The rod joins an air piston to the spool that works a gripper's jaws, and slides 12.7 mm through a 12.7 mm lined bush and a rubber seal. Taking the floor of the piston's socket as zero, the socket is 12.7 mm across and 6 mm deep, and the joint must hold 10 bar with a 9.25 × 1.78 mm O-ring; an M6 × 12 screw comes through a 3.5 mm web behind it. The spool's underside sits at 34.5 mm, with a centring recess 8 mm across and 2 mm deep, and an M5 × 20 countersunk screw comes down through its 13 mm height. Push reaches 1,552 N and pull 1,427 N, up to 10 mm off the axis, and the yearly need is 500.

An off-centre push bends the rod with 1,552 × 10 = 15.5 N·m. At the front shoulder, 11.5 mm across less the hole for the M5 thread, that is about 110 MPa, well within 42CrMo4. The rod is turned, ground and hard chromed, because bush and seal run on it; the chrome takes up 0.04 of the 0.08 mm play.

The shoulder for the spool is 34.5 mm from the rear end. A pilot 7.95 mm across and 1.5 mm high centres the spool and stops short of the recess's floor, so the shoulder carries the load.

Both ends are tapped 10.5 mm deep; each screw enters 8.5 mm. An O-ring groove, 10 mm across at the bottom and 3 mm from the rear end, seals the rod in the piston's socket. The front shoulder has a 30° taper, 1 mm long, so the rod passes its seal without cutting it.

CAD program (build123d, mm):

```python
"""Piston rod."""

from math import radians, tan
from build123d import *

EDGE = 0.4  # broken edge
LEAD = 0.5  # lead-in of the tapped holes
SEAL_LEAD, SEAL_SLOPE = 1, 30  # lead-in that a seal passes: length, angle to the axis
RUNNING = 0.05  # play of the pilot in the spool's recess, taken off the pilot
POINT = 140  # drill point
PITCH = {3: 0.5, 5: 0.8, 6: 1}  # ISO coarse threads
PAST_TAP = 2
BLOCK_H = 47.5
REAR_WALL = 5
BORE_FLOOR = REAR_WALL - BLOCK_H
BORE_LEAD = 1.5
HOUSING_H = 31
PIVOT_Z = HOUSING_H / 2
NOSE_D = 7
NOSE_DROP = 7
NOSE_Z = PIVOT_Z - NOSE_DROP
ROD_GROOVE = (10, 2.4)
PISTON_H = 16
SOCKET_H = 6
PISTON_M = 6
SPOOL_FLANGE = 3
SPOOL_M = 5
SPOOL_H = NOSE_D + 2 * SPOOL_FLANGE
SPOOL_Z = NOSE_Z - SPOOL_H / 2
ROD_BORE, ROD_PLAY = 12.7, 0.08  # 1/2 in; the chrome takes up 0.04 of the play
ROD_D = ROD_BORE - ROD_PLAY
ROD_Z = BORE_FLOOR + PISTON_H - SOCKET_H
ROD_L = SPOOL_Z - ROD_Z
ROD_RING_Z, PILOT_D, PILOT_H, ROD_THREAD = 3, 8, 1.5, 10.5
SEAL_RISE, BORE_RISE = (lead * tan(radians(SEAL_SLOPE)) for lead in (SEAL_LEAD, BORE_LEAD))


def core(m):
    """Tap drill of a metric thread."""
    return m - PITCH[m]


def point(d):
    """Length of a drill's point."""
    return d / 2 / tan(radians(POINT / 2))


def half_section(*corners):
    """Half the section of a round piece, through corners given as radius and height."""
    with BuildSketch(Plane.XZ, mode=Mode.PRIVATE) as section:
        with BuildLine():
            Polyline(*dict.fromkeys(corners), close=True)
        make_face()
    return section.sketch


def groove(mouth_d, bottom_d, width, z):
    """Section of a square groove whose middle is at z."""
    return half_section(*[(d / 2, z + side * width / 2) for d, side in ((mouth_d, -1), (bottom_d, -1), (bottom_d, 1), (mouth_d, 1))])


def blind_hole(d, depth, drill_d, drill_depth, tip=None, lead=LEAD):
    """The room of a hole that runs down from z = 0: lead-in, finished length, and what the drill leaves beyond."""
    tip = point(drill_d) if tip is None else tip
    section = half_section((0, 0), (d / 2 + lead, 0), (d / 2, -lead), (d / 2, -depth), (drill_d / 2, -depth), (drill_d / 2, -drill_depth), (0, -drill_depth - tip))
    with BuildPart(mode=Mode.PRIVATE) as room:
        revolve(section, Axis.Z)
    return room.part


def tapped(m, depth):
    return blind_hole(m, depth, core(m), depth + PAST_TAP * PITCH[m])


def underside(z):
    return Plane((0, 0, z), x_dir=(1, 0, 0), z_dir=(0, 0, -1))


r, pilot, top = ROD_D / 2, (PILOT_D - RUNNING) / 2, ROD_L + PILOT_H
section = half_section((0, 0), (r - EDGE, 0), (r, EDGE), (r, ROD_L - SEAL_LEAD), (r - SEAL_RISE, ROD_L), (pilot, ROD_L), (pilot, top - EDGE), (pilot - EDGE, top), (0, top))
ring_groove = groove(ROD_BORE, *ROD_GROOVE, ROD_RING_Z)
spool_thread, piston_thread = tapped(SPOOL_M, ROD_THREAD), tapped(PISTON_M, ROD_THREAD)
with BuildPart() as rod:
    revolve(section, Axis.Z)
    revolve(ring_groove, Axis.Z, mode=Mode.SUBTRACT)
    with Locations((0, 0, top)):
        add(spool_thread, mode=Mode.SUBTRACT)
    with Locations(underside(0)):
        add(piston_thread, mode=Mode.SUBTRACT)

result = rod.part
```
